- Carries a spur pinion in a robot's wrist and takes its drive from a jaw coupling.
- Datum: rear face of the wrist's housing, positive inward.
- Coupling hub: 20 H7 bore, 18 long, from -23 to -5, clamped, with a 6 x 6 x 14 key. It has to slide on.
- Ball bearings 6004 (20 x 42 x 12): 0 to 12, and 47 to 59. Lip seal 20 x 38 x 7: 13 to 20.
- Pinion: 50 long, from 59 to 109, bore 19.989, with a 6 x 6 x 20 key. Its pitch circle is 46, and its teeth are centred at 71 on one shaft and 97 on the other.
- 25 N m peak, reversing, 4,600 rpm.
- Oil on the pinion's side.
- 200 a year.

The worst case has the teeth 44 mm beyond the front bearing. At 25 N m they push with 25 / 0.023 / cos 20° = 1.16 kN, which bends the 20 mm shaft with 65 MPa at that bearing. Torsion adds 16 MPa. Tempered 42CrMo4 carries this reversing load with plenty in hand, and one shaft serves both pinion positions.

It is turned from bar, 132 long, and its seats are ground. The long one is 20.011: tight in both bearings, and 0.022 tight in the pinion, so no play wears the key under reversing torque. The coupling's seat is 19.989, so that the hub slides on and its clamp does the holding.

Between them a 25 mm collar, 5 long, stops the rear bearing and the hub. Two keyseats, 3.5 deep, lie at the middle of hub and pinion.

The seal's lip rubs at π x 0.02 x 4,600 / 60 = 4.8 m/s. Above 4 m/s its track needs 55 HRC, and tempered 42CrMo4 has only about 30, on which the lip would wear a groove and let oil through to the coupling. So the shaft is induction hardened to at least 55 HRC from 12 to 22, before its seats are ground, and the track is finished by plunge grinding, which leaves no lead. The hard zone ends well behind the front bearing, where bending is down to 65 x 16 / 47 = 22 MPa.

The model, in FreeCAD:

```python
"""Pinion shaft. The rear face of the wrist's housing is at z = -431, and z points inward."""

import FreeCAD as App
import Part
from FreeCAD import Vector

X = Vector(1, 0, 0)
LEAD_IN = 0.5
SNUG = 0.011
SLIDING = 0.011

FOREARM_LENGTH = 1200
KEY_6 = (6, 6, 20, 3.5)  # width, height, length, sunk
HUB_KEY = (6, 6, 14, 3.5)
WRIST_MOTOR_REACH = 23
FOREARM_FRONT = 769
ROOT_BACK = FOREARM_FRONT - FOREARM_LENGTH
ROOT_FLOOR = -372
HUB_LENGTH, HUB_SEAT = 18, 20 - SLIDING
# The seal's track, from 12 to 22 inward of ROOT_BACK, is induction hardened to at least 55 HRC and plunge ground, without lead.
PINION_SHAFT_START = ROOT_BACK - WRIST_MOTOR_REACH
PINION_SHAFT = [(HUB_SEAT, PINION_SHAFT_START + HUB_LENGTH), (25, ROOT_BACK), (20 + SNUG, ROOT_FLOOR + 50)]
PINION_SHAFT_KEYS = [(HUB_KEY, 20, PINION_SHAFT_START + HUB_LENGTH / 2), (KEY_6, 20, ROOT_FLOOR + 25)]


def half_section(points):
    """(radius, z) points as a face to revolve about z."""
    corners = [Vector(r, 0, z) for r, z in points]
    return Part.Face(Part.makePolygon(corners + corners[:1]))


def wall_line(start, steps):
    """The outer line of a turned shape, with a lead-in on each edge."""
    corners = []
    begin = start
    for k, (d, end) in enumerate(steps):
        r = d / 2
        if k == 0 or d > steps[k - 1][0]:
            corners += [(r - LEAD_IN, begin), (r, begin + LEAD_IN)]
        else:
            corners.append((r, begin))
        if k == len(steps) - 1 or d > steps[k + 1][0]:
            corners += [(r, end - LEAD_IN), (r - LEAD_IN, end)]
        else:
            corners.append((r, end))
        begin = end
    return corners


def turned(start, steps):
    """The half section of a turned shape."""
    return half_section(wall_line(start, steps) + [(0, steps[-1][1]), (0, start)])


def key_shape(key, shaft, z):
    """A parallel key in its seat on the +x side of a shaft."""
    width, height, length, sunk = key
    r = width / 2
    half = (length - width) / 2
    x = shaft / 2 - sunk
    a, b = Vector(x, r, z - half), Vector(x, r, z + half)
    c, d = Vector(x, -r, z + half), Vector(x, -r, z - half)
    wire = Part.Wire([
        Part.LineSegment(a, b).toShape(),
        Part.Arc(b, Vector(x, 0, z + half + r), c).toShape(),
        Part.LineSegment(c, d).toShape(),
        Part.Arc(d, Vector(x, 0, z - half - r), a).toShape(),
    ])
    return Part.Face(wire).extrude(X * height)


piece = turned(PINION_SHAFT_START, PINION_SHAFT).revolve(Vector(0, 0, 0), Vector(0, 0, 1), 360)
for key in PINION_SHAFT_KEYS:
    piece = piece.cut(key_shape(*key))

result = piece.removeSplitter()
Part.show(result)
```
